This is the outer cloth of a wrist-and-hand harness that carries an electronics pod. Datum: skin on the wrist's crown, x to the fingers, y to the little finger, mm.

- Lies 1.4 above the skin, over a bonded filler, which over the hand is only a 2.4 rim round the pocket where the tethers slide; bends with the wrist at x 42.
- Pod, 69 x 54, is bonded over the origin and passes on a 30 N snag.
- Sewn to the cuff's ends, both centred on x 1: a strap 40 wide, on the outside toward the little finger; the flange of a buckle 54 long, under the cloth toward the thumb.
- Through it pass: an electrode dish 35 x 25 at (−2.5, 0); a charging plug, into a well 12.8 x 6.8 at (−17.5, 20.8); 3.8 screw heads, then 5 mm sealing plugs, at (22, ±21), (−26.5, 13), (−22, −21); the pod's lead collar, 24.6 x 4.2 across the arm, at x 28.2, which locates the pod.
- Five sliding tethers, 4 x 0.8, leave at x / distance across the cloth: 79/−45.5, 133.5/−29.5, 135/−10, 127.5/8, 111.5/28.5. They head −57, −26, −5, 20 and 20° from x on a flat hand, and swing sideways.
- Sweat; wiped clean. 200 a year.

The cloth has to follow a round wrist and a flatter hand, and fold between them. I use a 0.4 mm knit, cut flat and heat-set to both curves, so it lies close without darts or seams. At the fold the outline narrows to a neck about 50 mm wide, which leaves less cloth to bend.

Openings get only the room that their job needs. The collar locates the pod, so its hole is 24.8 x 4.4, with 0.1 all round. The electrode must not touch the cloth: 37 x 27 leaves nearly 1 mm. The hole for the charging well is 0.3 larger all round, and the screws get 5.5 mm holes, which also pass the 5 mm plugs.

Each tether slot is 2 mm wide for a 0.8 mm braid. It is 9 mm long, 11 at the thumb, so that a 4 mm braid can swing sideways without rucking at the end. Each slot is turned to within 20° of square to its braid.

The model, in build123d:

```python
"""Outer cover."""

import math
from build123d import *

COVER_T, WEB_T = 0.4, 1
PANEL_T = 2 * COVER_T + WEB_T
CROWN, FAR_CROWN = 8, 14.5  # the flat along the middle, to the thumb's side and to the other
FAR_ROLL, NEAR_ROLL = [FAR_CROWN, (12, -42)], [CROWN, (43, -28)]
HAND_COURSE = {1: [*FAR_ROLL, 25], -1: [*NEAR_ROLL, 40]}
CUFF_COURSE = {1: [*FAR_ROLL, 3.3, (13, -48), 11.5], -1: [*NEAR_ROLL, 1.2, (11, -36), 1.5]}
CUFF_REAR, CUFF_FRONT, WAIST_X, PANEL_FRONT = -38, 34, 42, 142
CUFF_CORNER = 2
PANEL_OUTLINE = [  # x, y, corner radius
    (CUFF_REAR, 34, 0), (-32, -40, 0), (CUFF_FRONT, -40, 0), (CUFF_FRONT, -25.8, 6), (45, -25.8, 6), (74.5, -54.5, 4),
    (94, -38.5, 4), (136.5, -39.5, 4), (140.5, -3, 9), (130.5, 12, 40), (114.5, 35, 7), (80, 31, 150), (48, 24.5, 10),
    (CUFF_FRONT, 24.5, 0), (CUFF_FRONT, 34, 0)]
SLOT_W = 2
FINGERS = {  # ring: size, centre, (roll, pitch, yaw); slot: x, way across the panel, heading, length; leave: the tether's heading and slope in it; lane: heading, hidden length; loops: side, number
    "Thumb": dict(size="L", centre=(104, -80, -33.5), turn=(6, 3, -40), slot=(79, -45.5, -45, 11), leave=(-57, 24), lane=(-34.3, 34), loops=(1, 3)),
    "Index": dict(size="L", centre=(153.5, -38.7, -13), turn=(1, 0, 3), slot=(133.5, -29.5, -6, 9), leave=(-26, 32), lane=(-11.8, 57), loops=(1, 5)),
    "Middle": dict(size="L", centre=(156.5, -10, -10.5), turn=(0, 0, 6), slot=(135, -10, 5, 9), leave=(-5, 26), lane=(-4.5, 56), loops=(1, 5)),
    "Third": dict(size="M", centre=(149, 14.5, -11), turn=(-3, 0, 15), slot=(127.5, 8, 32, 9), leave=(20, 35), lane=(2.3, 56), loops=(1, 5)),
    "Little": dict(size="S", centre=(135, 32.7, -19.6), turn=(-8, 0, 15), slot=(111.5, 28.5, 27, 9), leave=(20, 34), lane=(6.7, 51), loops=(-1, 4))}
PLAY = 0.3
POSTS = [(22, 21), (-26.5, 13), (22, -21), (-22, -21)]
ACCESS_D = 5.5
USB_AT = (-17.5, 20.8)
USB_PLUG_W = 12.8
USB_PLUG_H = 6.8
ANODE_X = -2.5
ANODE_L = 35
ANODE_W = 25
ANODE_CORNER = 6
ANODE_ROOM = 1
ENTRY_X, ENTRY_L, ENTRY_W = 28.2, 23, 2.6
COLLAR_T = 0.8
COLLAR_PLAY = 0.1
WRIST_CENTRE, STRAP_R = (-2.9, -24), 34
STRAP_T = 1.5
LINING_T = 1
HOOK_T = 1.5
CROWN_Z = STRAP_R + 2 * STRAP_T + 2 * HOOK_T + LINING_T - WRIST_CENTRE[1]


def way(degrees):
    return Vector(math.cos(math.radians(degrees)), math.sin(math.radians(degrees)))


def advance(point, heading, step, share=1.0):
    """Point and heading after a share of one step of a course."""
    if not isinstance(step, tuple):
        return point + way(heading) * step * share, heading
    radius, turn = math.copysign(step[0], step[1]), step[1] * share
    return point + (way(heading + 90) - way(heading + turn + 90)) * radius, heading + turn


def step_length(step):
    return step[0] * math.radians(abs(step[1])) if isinstance(step, tuple) else step


def station(start, heading, course, run=math.inf):
    """Point and heading at a run along a course, or at its end."""
    point = Vector(start)
    for step in course:
        point, heading = advance(point, heading, step, min(max(run / step_length(step), 0), 1))
        run -= step_length(step)
    return point, heading


def ribbon(start, heading, course, low, high):
    """The section of a sheet that lies between two offsets to the left of a course."""
    point, sides = Vector(start), {low: [], high: []}
    for step in course:
        marks = [advance(point, heading, step, share) for share in (0, 0.5, 1)]
        for offset, edges in sides.items():
            a, b, c = (p + way(h + 90) * offset for p, h in marks)
            edges.append(Edge.make_three_point_arc(a, b, c) if isinstance(step, tuple) else Edge.make_line(a, c))
        point, heading = marks[-1]
    ends = [Edge.make_line(sides[low][k] @ t, sides[high][k] @ t) for k, t in ((0, 0), (-1, 1))]
    face = Face(Wire([*sides[low], *sides[high], *ends]))
    return face if face.normal_at().Z > 0 else -face


def outline(corners):
    """A polygon from (x, y, corner radius)."""
    with BuildSketch(mode=Mode.PRIVATE) as plan:
        points = [c[:2] for c in corners]
        area = sum(a[0] * b[1] - a[1] * b[0] for a, b in zip(points, points[1:] + points[:1]))
        Polygon(*(points if area > 0 else points[::-1]), align=None)
        for x, y, radius in corners:
            if radius:
                fillet(plan.vertices().sort_by_distance((x, y, 0))[0], radius)
    return plan.sketch


def across(side, x=0):
    """The plane of one half of the harness's section: side 1 lies toward the little finger."""
    return Plane((x, 0, 0), x_dir=(0, side, 0), z_dir=(side, 0, 0))


def draped(low, high):
    """An untrimmed layer of the harness between two heights over the skin."""
    with BuildPart(mode=Mode.PRIVATE) as layer:
        for side in (1, -1):
            for course, x0, x1 in ((CUFF_COURSE, CUFF_REAR - 1, WAIST_X), (HAND_COURSE, WAIST_X, PANEL_FRONT)):
                with BuildSketch(across(side, x0)):
                    add(ribbon((0, 0), 0, course[side], low, high))
                extrude(amount=x1 - x0, dir=(1, 0, 0))
    return layer.part


def on_panel(x, run, level):
    """The tangent plane of the panel at a run across it."""
    side = 1 if run > 0 else -1
    point, heading = station((0, 0), 0, HAND_COURSE[side], abs(run))
    normal = way(heading + 90)
    point += normal * level
    return Plane((x, side * point.X, point.Y), x_dir=(1, 0, 0), z_dir=(0, side * normal.X, normal.Y))


def slot_place(finger):
    x, run = FINGERS[finger]["slot"][:2]
    return on_panel(x, run, PANEL_T / 2).location


def anode_plan(more):
    with BuildSketch(mode=Mode.PRIVATE) as plan:
        RectangleRounded(ANODE_L + 2 * more, ANODE_W + 2 * more, ANODE_CORNER + more)
    return plan.sketch


def well_plan(more):
    with BuildSketch(mode=Mode.PRIVATE) as plan:
        with Locations(USB_AT):
            RectangleRounded(USB_PLUG_W + 2 * more, USB_PLUG_H + 2 * more, 2 + more)
    return plan.sketch


def entry_plan(more):
    with BuildSketch(mode=Mode.PRIVATE) as plan:
        with Locations((ENTRY_X, 0)):
            SlotOverall(ENTRY_L + 2 * more, ENTRY_W + 2 * more, rotation=90)
    return plan.sketch


def trimmed_layer(low, high):
    """A layer cut to the harness's outline, with the anode's window and the holes that reach the charging socket and the pod's screws."""
    with BuildPart(mode=Mode.PRIVATE) as layer:
        add(draped(low, high))
        with BuildSketch():
            add(outline(PANEL_OUTLINE))
            with Locations((ANODE_X, 0)):
                add(anode_plan(ANODE_ROOM), mode=Mode.SUBTRACT)
            with Locations(*POSTS):
                Circle(ACCESS_D / 2, mode=Mode.SUBTRACT)
            add(well_plan(PLAY), mode=Mode.SUBTRACT)
        extrude(amount=CROWN_Z, both=True, mode=Mode.INTERSECT)
        for side in (1, -1):
            point, heading = station((0, 0), 0, CUFF_COURSE[side])
            point += way(heading + 90) * (low + high) / 2
            through = [e for e in layer.edges() if e.length < 2 * (high - low) and (Vector(side * e.center().Y, e.center().Z) - point).length < 0.05]
            fillet(through, CUFF_CORNER if side > 0 else CUFF_CORNER / 2)
    return layer.part


def slots():
    with BuildPart(mode=Mode.PRIVATE) as cutters:
        for finger, sizes in FINGERS.items():
            heading, length = sizes["slot"][2:]
            with BuildSketch(Plane(slot_place(finger))):
                SlotOverall(length, SLOT_W, rotation=heading + 90)
            extrude(amount=PANEL_T, both=True)
    return cutters.part


with BuildPart() as cover:
    add(trimmed_layer(COVER_T + WEB_T, PANEL_T))
    add(slots(), mode=Mode.SUBTRACT)
    with BuildSketch():  # the leads rise here into the pod
        add(entry_plan(COLLAR_T + COLLAR_PLAY))
    extrude(amount=PANEL_T + 1, both=True, mode=Mode.SUBTRACT)

result = cover.part
```
